Where each arm of a spray drone leaves the body, something must close the gap between a 40 mm tube and a 48 mm round hole, keeping out dust and mist. The hole is formed by two shell halves that close round the part from above and below. Their 2.5 mm wall leans, so its faces lie anywhere from 0.5 to 12 mm inboard of a datum plane square to the tube; outboard of that plane there is free room. The tube is fixed but trembles with the rotor, and the part is slid on along it before the shells close. With six arms on each of 400 drones, the need is 2,400 a year.

The part must grip a tube, fill a split hole and give with vibration, which calls for rubber. EPDM stands weather and water-based sprays, and a simple ring is pressed in a two-part mould that parts behind the flange.

The bore is 38 mm, so the ring is stretched by 5% on the 40 mm tube and stays where it is put. The body is moulded 48.4 mm across. Rubber keeps its volume, so on the tube it swells to about 50 mm, and the closing shells squeeze it by about 1 mm all round, into a gap of 4 mm. That is a fifth of its wall, which is usual for a rubber seal; a soft grade, of about 40 Shore A, keeps the force on the shells low.

It reaches 12.5 mm inboard of the datum plane. A shorter ring would leave the leaning wall uncovered at its innermost edge, 12 mm in. Outside, a flange 53 mm across and 2.5 mm thick covers the edge of the hole and stops the ring from being pushed into the body; its outer face slopes off toward the rim.

The part in CadQuery (millimetres):

```python
"""Arm boot."""

import cadquery as cq

TUBE_D = 40
BOOT_HOLE, BOOT_L, BOOT_FLANGE_D, BOOT_FLANGE_T = 48, 12.5, 53, 2.5

inner, outer = 0.95 * TUBE_D / 2, BOOT_HOLE / 2 + 0.2  # stretched onto the tube, and squeezed by the shells
boot = (
    cq.Workplane("XZ")
    .polyline([
        (inner, -BOOT_L),
        (outer, -BOOT_L),
        (outer, 0),
        (BOOT_FLANGE_D / 2, 0),
        (BOOT_FLANGE_D / 2, 1),
        (outer, BOOT_FLANGE_T),
        (inner, BOOT_FLANGE_T),
    ])
    .close()
    .revolve(360, (0, 0), (0, 1))
)

result = boot
```
